- Closes a robot's column and carries its shoulder gear. Datum: shoulder axis, column top z = 0, arm forward along -x.
- Column: sides y = ±87, back x = 128, bowed front x = -108; inside clear to 80 from the axis. M8 threads at (±40, ±79), (118, ±79), (-101, 0); 5 mm pins, 8 proud, at (123, ±45).
- Gear: turning ring Ø142 from z = 23 to -5; fixed body Ø110 down to -21, with sixteen M5 threads on Ø100 in its end.
- Motor adapter: Ø82 spigot, seated at z = -37, sharing four of those threads.
- The arm sweeps at z = 21. Its Ø30 buffer, at radius 133 and z = 9 to 21, must pass 132° and be stopped at 133° each way.
- Zero: with the arm forward, a notch 2 wide in its underside lies at (0, -79), and needs a mate at the side y = -87.
- Earth: a lug under the plate at (100, -45), held by an M4 x 8 screw.
- Tilt 580 N m, torque 350 N m. Indoors. 800 a year.

The gear reaches 21 mm below the column's top, so the piece is a 19 mm plate with a cup beneath it. That shape suits a sand casting in A356, with the seats milled.

The cup is bored Ø144, 1 mm clear of the turning ring, then Ø110 for the fixed body. Its floor is 16 mm thick. Sixteen M5 screws share the tilt: 4 × 580 / (16 × 0.1) = 1,450 N on the worst one. Twelve heads are sunk 6.5 mm; four holes stay plain for the adapter's longer screws.

Outside, the cup is about Ø156 at its root, which leaves 1.8 mm to the column's wall. The root radius is therefore only 1.5 mm.

On a flat side at y = 87 the buffer would touch at 130°, short of its range. A Ø44 hollow in each side lets it through to 133° and meets it nearly square. One pin has a round hole, the other a slot.

The part in CadQuery (millimetres):

```python
"""Shoulder flange."""

import math
import cadquery as cq

SHOULDER_RANGE = 132
CLEAR = {3: 3.4, 4: 4.5, 5: 5.5, 6: 6.6, 8: 9, 10: 11}
LEAD_IN = 0.5
CAST_R = 4
DOWEL_D = 5
DOWEL_CLEAR = 10
DOWEL_FREE = DOWEL_D + 0.02
MARK_W, MARK_L, MARK_DEPTH = 2, 6, 2  # the shoulder is zeroed by bringing the notch in the arm's underside in line with this one
FOOT_T = 20
COLUMN_BACK, COLUMN_HALF, COLUMN_H = 128, 87, 341
COLUMN = [(-114, 0), (-101, 51), (-66, COLUMN_HALF), (COLUMN_BACK, COLUMN_HALF)]
COLUMN_FRONT_R, COLUMN_SIDE_R, COLUMN_BACK_R = 190, 3, 4
SIDE_PORTS = [(x, y) for x in (-40, 40, 118) for y in (-79, 79)]
FRONT_PORT = (-101, 0)
PORTS = [*SIDE_PORTS, FRONT_PORT]
COLUMN_DOWELS = [(123, 45), (123, -45)]
FLANGE_Z, FLANGE_T, NOTCH_W, NOTCH_DEPTH = FOOT_T + COLUMN_H, 19, 15, 10
FLANGE_PIN_D, FLANGE_PIN_DEPTH = 3, 6
CUP_D, CUP_H, CUP_FLOOR_D, CUP_ROOT_R = 155, 26, 126, 1.5
CUP_DRAFT = 1.5
ARM_Z = 382
GEAR_H = 44
GEAR_PILOT = 110
GEAR_ROOM = 144
GEAR_ROOM_R = 3
GEAR_IN_PCD = 100
GEAR_IN_N = 16
GEAR_SINK = 2
GEAR_STEP = 31
GEAR_FLOOR = 16
GEAR_CBORE = 11
GEAR_CBORE_DEPTH = 6.5
ADAPTER_SPIGOT = 82
SHOULDER_BUFFER = dict(screw=12, d=30)
SHOULDER_STOP, STOP_SEAT_D, STOP_SEAT_ANGLE = (-133, 0), 44, 25
STOP_TURN, STOP_LEAN = math.radians(-SHOULDER_RANGE - 1), math.radians(STOP_SEAT_ANGLE)
STOP_SHIFT = (STOP_SEAT_D - SHOULDER_BUFFER["d"]) / 2
STOP_SEAT = (
    SHOULDER_STOP[0] * math.cos(STOP_TURN) - STOP_SHIFT * math.sin(STOP_LEAN),
    SHOULDER_STOP[0] * math.sin(STOP_TURN) + STOP_SHIFT * math.cos(STOP_LEAN),
)
STOP_SEATS = [(STOP_SEAT[0], s * STOP_SEAT[1]) for s in (1, -1)]  # hollows in the flange's sides, which the shoulder's buffer meets nearly head on
FLANGE_EARTH = (100, -45)
EARTH_TAP = 10


def ring(pcd, count):
    """Points evenly spaced on a circle."""
    return [(pcd / 2 * math.cos(a), pcd / 2 * math.sin(a)) for a in (math.tau * k / count for k in range(count))]


GEAR_IN = ring(GEAR_IN_PCD, GEAR_IN_N)
GEAR_LONG = GEAR_IN[::4]
GEAR_SHORT = [p for k, p in enumerate(GEAR_IN) if k % 4]

SHOULDER_FACE = ARM_Z + GEAR_SINK - FLANGE_Z
CUP_BOTTOM = SHOULDER_FACE - GEAR_H - GEAR_FLOOR


def flange_cup():
    """The cast cup under the shoulder flange."""
    slope = math.tan(math.radians(CUP_DRAFT))
    return (
        cq.Workplane("XZ")
        .polyline([
            (0, 0),
            (CUP_D / 2 + CUP_H * slope, 0),
            (CUP_D / 2, -CUP_H),
            (CUP_FLOOR_D / 2 + (-CUP_H - CUP_BOTTOM) * slope, -CUP_H),
            (CUP_FLOOR_D / 2, CUP_BOTTOM),
            (0, CUP_BOTTOM),
        ])
        .close()
        .revolve(360, (0, 0, 0), (0, 1, 0))
        .edges(cq.selectors.RadiusNthSelector(1))
        .fillet(CAST_R)
    )


def gear_housing():
    """The seat of a size 32 unit, with the motor downward and a lead-in at the mouth of each fit."""
    step = SHOULDER_FACE - GEAR_STEP
    floor = SHOULDER_FACE - GEAR_H
    room, pilot, spigot = GEAR_ROOM / 2, GEAR_PILOT / 2, ADAPTER_SPIGOT / 2
    return (
        cq.Workplane("XZ")
        .moveTo(0, FLANGE_T)
        .lineTo(room, FLANGE_T)
        .lineTo(room, step + GEAR_ROOM_R)
        .tangentArcPoint((room - GEAR_ROOM_R, step), relative=False)
        .lineTo(pilot + LEAD_IN, step)
        .lineTo(pilot, step - LEAD_IN)
        .lineTo(pilot, floor)
        .lineTo(spigot, floor)
        .lineTo(spigot, CUP_BOTTOM + LEAD_IN)
        .lineTo(spigot + LEAD_IN, CUP_BOTTOM)
        .lineTo(0, CUP_BOTTOM)
        .close()
        .revolve(360, (0, 0, 0), (0, 1, 0))
    )


# Flange plate
part = (
    cq.Workplane("XY")
    .polyline([*COLUMN, *((x, -y) for x, y in reversed(COLUMN) if y)])
    .close()
    .extrude(FLANGE_T)
)
part = part.edges("|Z").edges("not(<X or >X)").fillet(COLUMN_SIDE_R)
part = part.edges("|Z and >X").fillet(COLUMN_BACK_R)
part = part.edges("|Z and <X").fillet(COLUMN_FRONT_R)

# Cup, with its root rounded into the underside of the plate
part = (
    part.union(flange_cup())
    .edges(cq.selectors.BoxSelector((-80, -80, -1), (80, 80, 1), boundingbox=True))
    .fillet(CUP_ROOT_R)
)

# Gear unit and its screws
part = part.cut(gear_housing())
part = (
    part.faces("<Z")
    .workplane(origin=(0, 0, 0))
    .pushPoints(GEAR_LONG)
    .hole(CLEAR[5])
    .pushPoints(GEAR_SHORT)
    .cboreHole(CLEAR[5], GEAR_CBORE, GEAR_CBORE_DEPTH)
)

# Column screws in open notches, stop seats and zero mark
part = (
    part.copyWorkplane(cq.Workplane("XY", origin=(0, 0, FLANGE_T)))
    .pushPoints(PORTS)
    .cboreHole(CLEAR[8], NOTCH_W, NOTCH_DEPTH)
    .pushPoints([(x, 1.5 * y) for x, y in SIDE_PORTS])
    .rect(NOTCH_W, abs(SIDE_PORTS[0][1]))
    .cutBlind(-NOTCH_DEPTH)
    .pushPoints([(1.5 * FRONT_PORT[0], 0)])
    .rect(abs(FRONT_PORT[0]), NOTCH_W)
    .cutBlind(-NOTCH_DEPTH)
    .pushPoints(STOP_SEATS)
    .circle(STOP_SEAT_D / 2)
    .cutBlind(-FLANGE_T)
    .pushPoints([(0, -COLUMN_HALF)])
    .slot2D(MARK_L + MARK_W, MARK_W, 90)
    .cutBlind(-MARK_DEPTH)
)

# A hole for the first of two dowels, a slot toward it for the second, and the earth screw
part = (
    part.copyWorkplane(cq.Workplane("XY"))
    .pushPoints(COLUMN_DOWELS[:1])
    .circle(DOWEL_FREE / 2)
    .cutBlind(DOWEL_CLEAR)
    .pushPoints(COLUMN_DOWELS[1:])
    .slot2D(1 + DOWEL_FREE, DOWEL_FREE, 90)
    .cutBlind(DOWEL_CLEAR)
    .pushPoints([FLANGE_EARTH])
    .circle(4 / 2)
    .cutBlind(EARTH_TAP)
)

# Pin hole in the side
part = (
    part.copyWorkplane(cq.Workplane("XZ", origin=(0, -COLUMN_HALF, FLANGE_T / 2)))
    .circle(FLANGE_PIN_D / 2)
    .cutBlind(-FLANGE_PIN_DEPTH)
)

result = part
```
